A carriage must not lift off its rail, so a 6202 bearing (15 x 35 x 11) runs under the rail's top flange. Your pin carries that bearing and has to move it up or down by 1 mm, to take out play at assembly.

The carriage side is a 12 mm steel plate with a 12 mm reamed hole. Measured outward from its face, the flange begins at 10.5 mm and the rail's web stands at 31.5 mm. The inside of the rail is 42 mm high. Behind the plate there is room for an M12 lock nut and washer. A hard pull on the machine's handle loads the bearing with 400 N. Slurry gets everywhere. 24 a year.

The pin is turned with its bearing journal 1 mm off the axis of the stud, so turning it in the plate raises or lowers the bearing by 1 mm. The stud is turned on centre, then the journal in soft jaws bored off centre.

A 20 mm collar, 14 mm long, puts the bearing 14 to 25 mm out, wholly under the flange. It touches only the inner ring. Flats 17 mm across hold the pin while the nut is tightened. The tip ends at 28 mm, 3.5 mm short of the web, with a circlip groove outside the bearing.

The load acts 19.5 mm from the plate: 400 x 19.5 = 7.8 N m, or 46 MPa in the 12 mm stud. I use 42CrMo4 so that the M12 nut can be pulled up hard, since only friction keeps the setting. It is zinc plated.

The model, in build123d:

```python
"""Eccentric pin."""

from build123d import *

SHAFT_FIT = 0.02
PLATE_T = 12
B6202 = (15, 35, 11)
STUD_D, STUD_L, COLLAR_D, COLLAR_FLATS, CLIP_END = 12, 31, 20, 17, 3
ECCENTRIC, ECCENTRIC_COLLAR = 1, 14
CLIP_15 = (14.3, 1, 1.1, 2.2, 3.6, 1.7, 3.3, 3.4)


def turned(outline):
    """A body about z from its half section as (diameter, z)."""
    with BuildPart() as piece:
        with BuildSketch(Plane.XZ):
            Polygon(*[(d / 2, z) for d, z in outline], align=None)
        revolve(axis=Axis.Z)
    return piece.part


STUD_OUTLINE = [(0, -STUD_L), (STUD_D - 2.4, -STUD_L), (STUD_D, 1.2 - STUD_L), (STUD_D, -PLATE_T), (STUD_D - SHAFT_FIT, -PLATE_T), (STUD_D - SHAFT_FIT, 0)]


def journal_outline(collar, seat):
    """From the collar out: the bearing seat and its circlip groove."""
    d, (groove, _, slot, *_) = B6202[0], CLIP_15
    clip = collar + seat
    return [(d, collar), (d, clip), (groove, clip), (groove, clip + slot), (d, clip + slot), (d, clip + CLIP_END - 0.5), (d - 1, clip + CLIP_END), (0, clip + CLIP_END)]


collar = ECCENTRIC_COLLAR
seat = B6202[2]
offset = ECCENTRIC

with BuildPart() as pin:
    add(turned([*STUD_OUTLINE, (COLLAR_D, 0), (COLLAR_D, collar), (0, collar)]))
    with Locations((0, 0, collar / 2)):
        with GridLocations(0, COLLAR_FLATS + 4, 1, 2):  # spanner flats
            Box(COLLAR_D, 4, collar, mode=Mode.SUBTRACT)
    with Locations((-offset, 0, 0)):
        add(turned([(0, collar), *journal_outline(collar, seat)]))

result = pin.part
```
